Guard doors on a food machine swing on upright hinges, and each needs a bearing at top and bottom. The door weighs 31 kg, with its centre about 330 mm from the hinge line. Its two bearings are 1319 mm apart, from middle to middle.

Datum is the face of the fixed lug that looks toward the door. The lug is 35 mm thick with a reamed 18 mm hole. A stainless shoulder screw of 12 mm runs through it into the door's 25 mm round stile. The stile's end stands 2.2 mm from the datum face. At the bottom hinge the door's whole weight comes down on this gap.

The doors open a few times a shift. Nobody will grease them, and they are hosed down with hot water and foam. Quantity: 320 a year.

No grease and a nightly wash point to a plastic bearing. Acetal takes up little water and slides well on stainless steel, and 320 a year are quickly turned from rod.

The body is 18.08 mm across for the 18 mm hole, so it presses in and stays. It fills the lug's 35 mm. The bore is 12.3 mm, which leaves running room on the 12 mm screw after the press has closed it slightly.

A flange, 24 mm across and 2 mm thick, fills the gap to the stile except for 0.2 mm. At the bottom it carries the door: 304 N on about 330 mm² is 0.9 MPa. The sideways pull is lower still, roughly 76 N on 12 x 35 mm.

Chamfers of 0.5 mm at the far end, inside and out, guide the bush into the lug and the screw into the bush.

The model, in CadQuery:

```python
"""Hinge bush."""

import cadquery as cq

LEAD = 0.5  # lead-in chamfer
LUG_T = 35
BUSH_D, BUSH_COLLAR, BUSH_FLANGE = 18, 24, 2
HINGE_PIN_D = 12

bore, seat = HINGE_PIN_D / 2 + 0.15, BUSH_D / 2 + 0.04

result = (
    cq.Workplane("XZ")
    .polyline(
        [
            (bore, -BUSH_FLANGE),
            (BUSH_COLLAR / 2, -BUSH_FLANGE),
            (BUSH_COLLAR / 2, 0),
            (seat, 0),
            (seat, LUG_T - LEAD),
            (seat - LEAD, LUG_T),
            (bore + LEAD, LUG_T),
            (bore, LUG_T - LEAD),
        ]
    )
    .close()
    .revolve(360, (0, 0, 0), (0, 1, 0))
)
```
